A compression spring snaps our switch over dead centre. This part links the spring to a crank pin and keeps it straight while it shortens and swings.

All lengths are from the pin's centre. The pin is 5 mm in diameter and the part turns about 170° on it. The spring has ground ends, 15 mm outside and 10.6 mm inside, and must start at 4.2 mm. Its far end sits on a rocking seat whose pivot moves between 39 and 27 mm. From the seat a sleeve points back towards the pin, inside the spring; it ends 17.5 mm short of the pivot. Its bore runs right through the seat and narrows from 5.7 to 5.0 mm towards the pin. The housing wall is 4.5 mm beyond the pivot.

The crank's boss is centred 14 mm from the pin: 17.0 mm in diameter, with flats 14.2 mm apart. The flats' normal is turned 33° from the line between boss and pin, at OFF towards the spring. At dead centre the boss lies straight behind the pin, at OFF squarely beside it.

Spring force peaks at 267 N. Parts are greased, for 10,000 operations. Make 60,000 a year, two per switch.

Everything this link does lies in one plane, so it is blanked from 2 mm DC01 steel strip, eye included, and zinc plated. At 267 N the pin bears on 5 × 2 mm of the eye, or 27 MPa.

The 5.3 mm eye turns freely on the pin. Behind it the head ends at 4.6 mm, because at dead centre the boss is only 14 − 8.5 = 5.5 mm away.

A 14 mm wide shoulder at 4.2 mm carries the spring, and a 10.2 mm wide step centres its 10.6 mm bore. Below the shoulder the sides slope in to 9.6 mm; at full width they would strike the boss at OFF.

The tail is 4.4 mm wide. Its diagonal, √(4.4² + 2²) = 4.8 mm, passes the sleeve's narrowest 5.0 mm. It ends 30 mm from the pin; at dead centre that is 3 mm past the pivot, through the open seat and 1.5 mm short of the wall. With the seat furthest away the sleeve starts at 39 − 17.5 = 21.5 mm, so 8.5 mm of tail stays inside. The step tapers down to the tail by 9.1 mm, fillet included, before the sleeve arrives at 9.5 mm.

CAD program (build123d, mm):

```python
"""Spring guide."""

from build123d import *

GUIDE_T = 2
SHOULDER = 4.2
ADD = Mode.ADD
CUT = Mode.SUBTRACT


def outline(points, mode=ADD):
    """Sketches a polygon; a third number rounds that corner."""
    face = Face(Wire.make_polygon([p[:2] for p in points]))
    for x, y, *radius in points:
        if radius:
            face = face.fillet_2d(radius[0], [face.vertices().sort_by_distance((x, y, 0))[0]])
    add(face, mode=mode)


GUIDE_HALF = [(4.8, -4.6, 4), (4.8, 0.6, 1), (7, 3, 0.5), (7, SHOULDER), (5.1, SHOULDER), (5.1, SHOULDER + 2, 1), (2.2, SHOULDER + 4.4, 1), (2.2, 30, 1)]
GUIDE = GUIDE_HALF + [(-x, *rest) for x, *rest in GUIDE_HALF[::-1]]
GUIDE_EYE = 5.3

with BuildPart() as part:
    with BuildSketch():
        outline(GUIDE)
        Circle(GUIDE_EYE / 2, mode=CUT)
    extrude(amount=GUIDE_T / 2, both=True)

result = part.part
```
